- Job: in a blot processor's selector valve, connect a central port to any one of ten others and shut the remaining nine. Two outer ports must never be joined, even while it turns.
- Datum: the valve axis and the flat, lapped PVDF stator face. A 2.5 mm passage opens at the centre. Ten more open on an 8 mm radius, 36° apart, each slanting outwards at 29° behind the face.
- Drive: a flat 34 mm stainless carrier, 5 mm from the stator face. Three 3 mm pegs stand 4 mm out of it on a 13.5 mm radius, at 60°, 180° and 290° anticlockwise from the selected port, seen from the stator.
- Load: disc springs, squeezed 1.5 mm in all, push the carrier towards the stator with an estimated 470 N. The motor gives 1.5 N m.
- Room: a 38 mm housing bore.
- Liquids: buffers, stains and some ethanol, tight at 1 bar, 4 to 40 °C.
- Quantity: 500 a year.

The rotor must seal and slide on the same face, without grease, in buffers and ethanol. PTFE does this at low friction. It creeps under load, but the springs follow it and the steel carrier backs the whole sealing area.

The sealing face is 23 mm across, which leaves about 2 mm of land outside the ports. The groove and the ports take 72 mm² of its 415 mm², and 470 N over the remaining 343 mm² is 1.4 MPa, or 14 bar against the 1 bar required. At a friction of 0.1, turning takes 0.1 x 470 x 7.7 mm = 0.36 N m, well within the motor's torque.

A radial groove runs from the centre to the port circle. It is 2 mm wide because the land between ports is 2.4 mm, so it leaves one port before it meets the next. At 2.5 mm deep its section is 5 mm², about that of a passage.

The face stands 1 mm proud of a 34 mm flange, which keeps the peg holes out of the seal. These are 3.2 mm, so the rotor slides freely on its pegs, and their uneven spacing allows one position only.

It is turned from bar, grooved and drilled, and the face is skimmed last.

CAD program (CadQuery, mm):

```python
"""Valve rotor. Its back, on the carrier, is at z = 0 and the stator face at z = 5; the selected port lies along +x."""

import math

import cadquery as cq

ONE_WAY = (60, 180, 290)
ROTOR = 34
ROTOR_THICK = 5
GROOVE = 2
GROOVE_DEEP = 2.5
PEG = 3
PEG_R = 13.5
SEAL_FACE, SEAL_RISE, SEAL_R = 23, 1, 8  # the passages slant in from their ports to a small circle, which keeps the face small
PEG_SEAT = PEG + 0.2


def one_way(radius):
    return [
        (radius * math.cos(math.radians(angle)), radius * math.sin(math.radians(angle)))
        for angle in ONE_WAY
    ]


PEGS = one_way(PEG_R)

rotor = (
    cq.Workplane("XY")
    .circle(ROTOR / 2)
    .extrude(ROTOR_THICK - SEAL_RISE)
    .faces(">Z")
    .workplane(origin=(0, 0, 0))
    .circle(SEAL_FACE / 2)
    .extrude(SEAL_RISE)
    # joins the common port to one of the ten, and leaves each before it meets the next
    .faces(">Z")
    .workplane(origin=(0, 0, 0))
    .center(SEAL_R / 2, 0)
    .slot2D(SEAL_R + GROOVE, GROOVE)
    .cutBlind(-GROOVE_DEEP)
    .faces(">Z")
    .workplane(origin=(0, 0, 0))
    .pushPoints(PEGS)
    .hole(PEG_SEAT)
)

result = rotor
```
